- Catches a waiter robot that pitches forward after a knock, and lets it slide instead of digging in.
- Three per robot, 450 a year.
- Datum: floor under the drive axle. Two skids hang from a plate's underside at x = 160, y ±104; one hangs from a 20 mm post at x = 192, y = 0. All three seats are 20 mm above the floor, each with an M6 thread.
- The front castors touch the floor at x = 144. The robot drives onto ramps of 1:12, and no skid may touch then.
- Load: the loaded robot weighs 453 N and may land on a single skid.
- Restaurant floors, wet at times, which must not be scratched.

The foremost skid sets the height. On a 1:12 ramp the floor under its leading edge, 57 mm ahead of the castors, has risen by 4.8 mm. A skid 14 mm high leaves 6 mm above the floor and clears that.

PA6 slides well and is kind to floors. I turn it from 24 mm bar and part it off. A 3 mm chamfer round the lower edge helps it ride over a joint.

The screw head must never reach the floor. A counterbore of 12.5 mm, 7 deep, takes an M6 button head and its washer, together 4.9 mm, and leaves about 2 mm of nylon to wear. The remaining ring has 132 mm², on which the robot's whole weight would give 3.4 MPa at rest, but the skid doesn't land flat. The robot has pitched by 6° when the foremost skid touches (6 mm over 57 mm), so the edge of the chamfer takes the load. Damp nylon yields at about 45 MPa, so 453 N flattens some 10 mm² of that edge, about 0.15 mm deep. That is little beside the 2 mm left to wear.

The part in build123d (millimetres):

```python
"""Skid, drawn upside down: the origin is the middle of its seat, 20 mm above the floor, and Z points down to the floor."""

from build123d import *

HEM_Z = 28
BASE_T = 8
SKID_D = 24
SKID_Z = 6
SKID_LEAD = 3
SKID_BORE = 12.5
SKID_SINK = 7
BASE_Z = HEM_Z - BASE_T
CLEAR = {3: 3.4, 4: 4.5, 5: 5.5, 6: 6.6, 8: 9}  # ISO 273 clearance holes


def turned(*points):
    """A solid of revolution about Z from radius and height."""
    with BuildPart() as piece:
        with BuildSketch(Plane.XZ):
            Polygon(*points, align=None)
        revolve(axis=Axis.Z)
    return piece.part


SKID_H = BASE_Z - SKID_Z
SKID_OUTSIDE = [(SKID_D / 2 - SKID_LEAD, SKID_H), (SKID_D / 2, SKID_H - SKID_LEAD), (SKID_D / 2, 0)]

result = turned(*SKID_OUTSIDE, (CLEAR[6] / 2, 0), (CLEAR[6] / 2, SKID_H - SKID_SINK), (SKID_BORE / 2, SKID_H - SKID_SINK), (SKID_BORE / 2, SKID_H))
```
